Between a conveyor's drive roller and its gearbox sits a jaw coupling. This housing surrounds it, holds one roller bearing and carries gearbox and motor.

Datum: the face towards the roller, on the roller's axis.
- Bearing 42 x 12 mm at the datum face. The roller's stub passes through it.
- Coupling 40 mm in diameter, from 32 to 84 mm. Its set screws must be reached after assembly: two at 79 mm, one above and one on the side away from the belt run; one at 42 mm, from below.
- The gearbox's plate, 100 mm square, meets the housing at 88 mm: four M6 screws at 86 mm pitch, two 4 mm dowels at (-41, -15) and (41, 15), measured from the axis towards the belt run and upward.
- The conveyor's frame holds it by an angle on the side towards the belt run, 50 mm from the axis: M6 screws at 52 and 74 mm, ±21 mm in height.
- Peak torque 50 N·m; gearbox and motor weigh 5.4 kg.
- Dust must stay out. 100 a year.

Bearing and gearbox must share one axis, so a single solid piece holds both. It is sawn from 100 mm square aluminium 6061 bar, which matches the gearbox's plate and puts a flat face 50 mm from the axis for the angle. The length is 88 mm.

It is bored from both ends: a 42 mm seat, 12.3 mm deep, for the bearing, then 36 mm through, and from the gearbox end 48 mm to a depth of 58 mm. The coupling turns there with 4 mm of air round it.

The 50 N·m reaction tries to roll the housing off its angle. Over screws 42 mm apart that is 1,190 N, shared by two M6 screws. Their threads are 14 mm deep, because aluminium is softer than the screw.

Three 6.8 mm ways lead a key to the coupling's set screws. Each is threaded M8 at its mouth and closed by a plug, so dust stays out. At the roller's end only the bearing closes the housing, so it must be a 6004 with seals on both sides (2RS). Dowel holes place the gearbox. Powder coat covers the outside, with the bores, the threads and the two faces that meet plate and angle masked: under a screwed joint the coat would creep, and the screws would lose their grip.

The part in FreeCAD (millimetres):

```python
"""Coupling housing.

The origin is on the roller's axis, in the face towards the roller. x points to the roller,
so that distances into the housing are negative; y points towards the belt run, and z up.
"""

import FreeCAD as App
import Part
from FreeCAD import Vector

CELL = 30
CUBE, GEAR_PLATE_T = 100, 12
ROLLER_BEARING, BEARING_SEAT = (20, 27, 42, 12), 12.3
ANGLE_CUBE_HOLES = [(x, z) for x in (-22, -44) for z in (-21, 21)]
GEAR_PLATE_PITCH = 86
GEAR_PLATE_PINS = [(-41, -15), (41, 15)]
PLUG_X, LOWER_PLUG_X = -79, -42
PITCH = {3: 0.5, 4: 0.7, 5: 0.8, 6: 1, 8: 1.25, 10: 1.5, 16: 2}
TAP_DRILL = {3: 2.5, 4: 3.3, 5: 4.2, 6: 5, 8: 6.8, 10: 8.5, 16: 14}
DOWEL_SLIP = 4.05
LEAD_IN = 0.4
WAYS = {"+X": (1, 0, 0), "-X": (-1, 0, 0), "+Y": (0, 1, 0), "-Y": (0, -1, 0), "+Z": (0, 0, 1), "-Z": (0, 0, -1)}


def on(way, level, points=((0, 0),)):
    """Places on the face that looks along way, each with the direction into the material;
    the points give the other two coordinates."""
    k = "XYZ".index(way[1])
    inward = Vector(*WAYS[way]) * -1
    return [(Vector(*p[:k], level, *p[k:]), inward) for p in points]


def corners(width, height=None, at=(0, 0)):
    return [(at[0] + u * width / 2, at[1] + v * (height or width) / 2) for u in (-1, 1) for v in (-1, 1)]


def around(centres, points):
    return [(a + u, b + v) for a, b in centres for u, v in points]


def drill(shape, places, diameter, depth):
    for point, inward in places:
        shape = shape.cut(Part.makeCylinder(diameter / 2, depth, point, inward))
    return shape


def tap(shape, places, m, depth):
    """A blind thread; the tap drill goes three pitches further."""
    shape = drill(shape, places, m, depth)
    return drill(shape, places, TAP_DRILL[m], depth + 3 * PITCH[m])


def seat(shape, places, diameter, depth):
    """A reamed or bored H7 hole with a lead-in."""
    shape = drill(shape, places, diameter, depth)
    for point, inward in places:
        shape = shape.cut(Part.makeCone(diameter / 2 + LEAD_IN, diameter / 2, LEAD_IN, point, inward))
    return shape


def plug_seats():
    return on("+Z", CUBE / 2, [(PLUG_X, 0)]) + on("-Y", -CUBE / 2, [(PLUG_X, 0)]) + on("-Z", -CUBE / 2, [(LOWER_PLUG_X, 0)])


back = GEAR_PLATE_T - CUBE
part = Part.makeBox(-back, CUBE, CUBE, Vector(back, -CUBE / 2, -CUBE / 2))
part = seat(part, on("+X", 0), ROLLER_BEARING[2], BEARING_SEAT)
part = drill(part, on("+X", 0), 36, -back)
part = drill(part, on("-X", back), 48, 58)
part = tap(part, on("-X", back, corners(GEAR_PLATE_PITCH)), 6, 15)
part = seat(part, on("-X", back, GEAR_PLATE_PINS), DOWEL_SLIP, 9)
part = tap(part, on("+Y", CUBE / 2, around([(-CELL, 0)], ANGLE_CUBE_HOLES)), 6, 14)
part = drill(part, plug_seats(), 8, 10)  # plugged ways to the coupling's set screws
part = drill(part, plug_seats(), TAP_DRILL[8], CUBE / 2)

result = part.removeSplitter()
Part.show(result)
```
